- Two of these form a ring that clamps the floating end of a beam position monitor to the next pipe. At 20 monitors a year, 40 are needed.
- Datum: the floating end's sealing face; depths run back from it.
- Floating end: shoulder 46.1 across, 2.70 thick; then a neck 38.9 across to depth 4.7; then a cone from 41.4 across to 48 at depth 5.9. A bellows 48 across follows, so the ring can only go on from the side. The bellows' lip ends at depth 6.6 and its folds start at 9.25; between them it is at most 39.6 across, which leaves room for the washers.
- It must turn to any angle before tightening.
- Pipe flange: flat, 69.85 across, eight 1/4-28 holes tapped 12 deep on a 58.72 circle.
- Screws: 19.05 long, heads 9.5 across, on washers 12.7 across and 1.6 thick. Each pulls 3.15 kN. The heads must stay off the bellows.
- Outside the vacuum, beside a magnet, at up to 120 °C.

A whole ring of stainless 304L is turned and drilled, then slit with a 3.2 mm gap into two equal halves. This steel is barely magnetic, and the part never sees the vacuum.

The rib has a 39.6 mm bore and slips over the neck from the side. It is 1.45 mm thick at its bore and thickens outward at 20°, following the cone behind it. The recess is 46.3 mm across and 2.67 mm deep, 0.03 mm less than the shoulder. The rib therefore clamps first, and the rim lands on the pipe before the half can twist far.

The 7.1 mm thickness leaves about 10.3 mm of screw for the 12 mm threads. The holes are 6.7 mm, close on the 6.35 mm screws: a centred head clears the bellows by only 0.61 mm.

The 50 mm relief behind gives the bellows 1 mm all round. The price is a wall of only 1.0 mm between relief and bolt holes.

The part in CadQuery (millimetres):

```python
"""Split flange half.

z = 0 is the rim's face towards the pipe, and depths run to -z. The floating end's sealing face
stands 0.03 proud of it until the rim lands.
"""

from math import radians, tan
import cadquery as cq

FLANGE_D, FLANGE_T, FLANGE_CHAMFER = 69.85, 7.1, 0.75
BOLTS, BOLT_CIRCLE = 8, 58.72
BOLT_HOLE = 6.7  # close, so that the heads can't float onto the bellows
BOLT_PITCH = 360 / BOLTS
SHOULDER_T = 2.7
LIP_TAPER = 20
SPLIT_GAP, RELIEF_D = 3.2, 50
SEAL_PROUD = 0.03  # +-0.02: the halves clamp the floating end first, and their rims land before they can yield
RECESS_D, RECESS_DEPTH = 46.3, SHOULDER_T - SEAL_PROUD
RIB_BORE, RIB_T = 39.6, 1.45
RELIEF_AT = RECESS_DEPTH + RIB_T + (RELIEF_D - RIB_BORE) / 2 * tan(radians(LIP_TAPER))


def half_section(*corners):
    """A sketch of (diameter, z) corners, to revolve about z."""
    return cq.Workplane("XZ").polyline([(d / 2, z) for d, z in corners]).close()


half = (
    half_section((RECESS_D, 0), (FLANGE_D, 0), (FLANGE_D, -FLANGE_T), (RELIEF_D, -FLANGE_T),
                 (RELIEF_D, -RELIEF_AT), (RIB_BORE, -RECESS_DEPTH - RIB_T),
                 (RIB_BORE, -RECESS_DEPTH), (RECESS_D, -RECESS_DEPTH))
    .revolve(360, (0, 0), (0, 1))
    .edges("%CIRCLE")
    .edges(cq.selectors.RadiusNthSelector(-1))
    .chamfer(FLANGE_CHAMFER)
)

half = (
    half.copyWorkplane(cq.Workplane("XY"))
    .polarArray(BOLT_CIRCLE / 2, BOLT_PITCH / 2, 360, BOLTS, rotate=False)
    .hole(BOLT_HOLE)
)

half = half.intersect(
    cq.Workplane("YZ").workplane(offset=SPLIT_GAP / 2)
    .rect(2 * FLANGE_D, 4 * FLANGE_T)
    .extrude(FLANGE_D)
)

result = half
```
